Forty a year of this part: the top corner member on each side of a drone's box-shaped body. When the rotors pull at full throttle it carries up to 1,540 N along its length.

Datum is the middle of its length. It lies on 30 mm cross tubes, and vertical M5 bolts in 8 mm sleeves come through at ±150, ±400 and ±485. On its outer face, at mid-height, 2 mm panels and a battery tray are held by 4 mm rivets at 0, ±130, ±162, ±247 and ±418. Removable covers lie on top, with M3 screws at ±105, ±175, ±315 and ±455; there is no access from inside for nuts. The body is 1,000 mm long over end caps whose heads are 2 mm thick. Use is outdoors, in drizzle.

Three rows of fixings on three faces call for flat sides, so this is a square tube: 25 mm with a 1.2 mm wall, 996 mm long between the end caps. It is 6063-T6, sawn, drilled in a jig and anodised.

The weakest section is at a bolt, where an 8.1 mm hole passes both walls and leaves 95 mm². The load gives 1,540/95 = 16 MPa. The sleeves are bonded into these holes and take the bolt's squeeze, which would dent so thin a wall.

The side holes are 4.1 mm and go through the outer wall only, for blind rivets. The cover holes are 5 mm, through the top wall, for M3 rivet nuts; these give a steel thread where the wall is too thin to tap.

The part in build123d (millimetres):

```python
"""Upper rail."""

from build123d import *

SIDES = (1, -1)
RIVET_HOLE = 4.1
RIVET_NUT_HOLE = 5
ARM, RAIL = 30, 25  # square tubes
WALL = 1.2
RAIL_L = 996
BEAM_Y = 485
MID_CROSS_Y, END_CROSS_Y = 150, 400
CROSS_Y = [s * y for y in (END_CROSS_Y, MID_CROSS_Y) for s in (-1, 1)]
FRAME_BOLT_Y = CROSS_Y + [-BEAM_Y, BEAM_Y]
FLOOR_RIVET_Y = (-350, -225, -75, 0, 75, 225, 350)
DECK_SCREW_Y = (175, 315, 455)
HATCH_SCREW_Y = 105
COVER_SCREW_Y = [s * y for s in SIDES for y in (HATCH_SCREW_Y, *DECK_SCREW_Y)]
PANEL_Y = 290
PANEL_BAY = 86
PANEL_RIVET_X = (-128, -PANEL_BAY / 2, 128)
SLEEVE_D = 8
GLUE_PLAY = 0.1  # a sleeve passes both walls of its tube and is bonded into them with epoxy
LEG_Y = 296
TRAY_RIVET_Y = (-130, 0, 130)
UP, DOWN = (0, 0, 1), (0, 0, -1)


def tube_section(side, plane=Plane.YZ, wall=WALL):
    with BuildSketch(plane) as section:
        Rectangle(side, side)
        Rectangle(side - 2 * wall, side - 2 * wall, mode=Mode.SUBTRACT)
    return section.sketch


def drill(holes):
    """Drills (mouth, way, diameter, depth) in the part that is being built."""
    for mouth, way, d, depth in holes:
        with Locations(Plane(mouth, z_dir=-Vector(way))):
            Hole(d / 2, depth)


def sleeved(x, side=ARM, way=DOWN, sleeve=SLEEVE_D):
    """A sleeve's hole, through both walls."""
    return Vector(x, 0, 0) - Vector(way) * side / 2, way, sleeve + GLUE_PLAY, side + 5


FLANK_RIVET_Y = [s * (PANEL_Y + x) for s in SIDES for x in PANEL_RIVET_X] + list(TRAY_RIVET_Y)


def rail_holes(upper):
    bolts = [sleeved(y, RAIL) for y in FRAME_BOLT_Y]
    flank = [((y, -RAIL / 2, 0), (0, 1, 0), RIVET_HOLE, 5) for y in FLANK_RIVET_Y]
    if upper:
        return bolts + flank + [((y, 0, RAIL / 2), DOWN, RIVET_NUT_HOLE, 5) for y in COVER_SCREW_Y]
    return bolts + flank + [((y, 0, -RAIL / 2), UP, RIVET_HOLE, 5) for y in FLOOR_RIVET_Y] + [((s * LEG_Y, 0, RAIL / 2), DOWN, RIVET_HOLE, 5) for s in SIDES]


upper = True

with BuildPart() as rail:
    extrude(tube_section(RAIL), amount=RAIL_L / 2, both=True)
    drill(rail_holes(upper))

result = rail.part
```
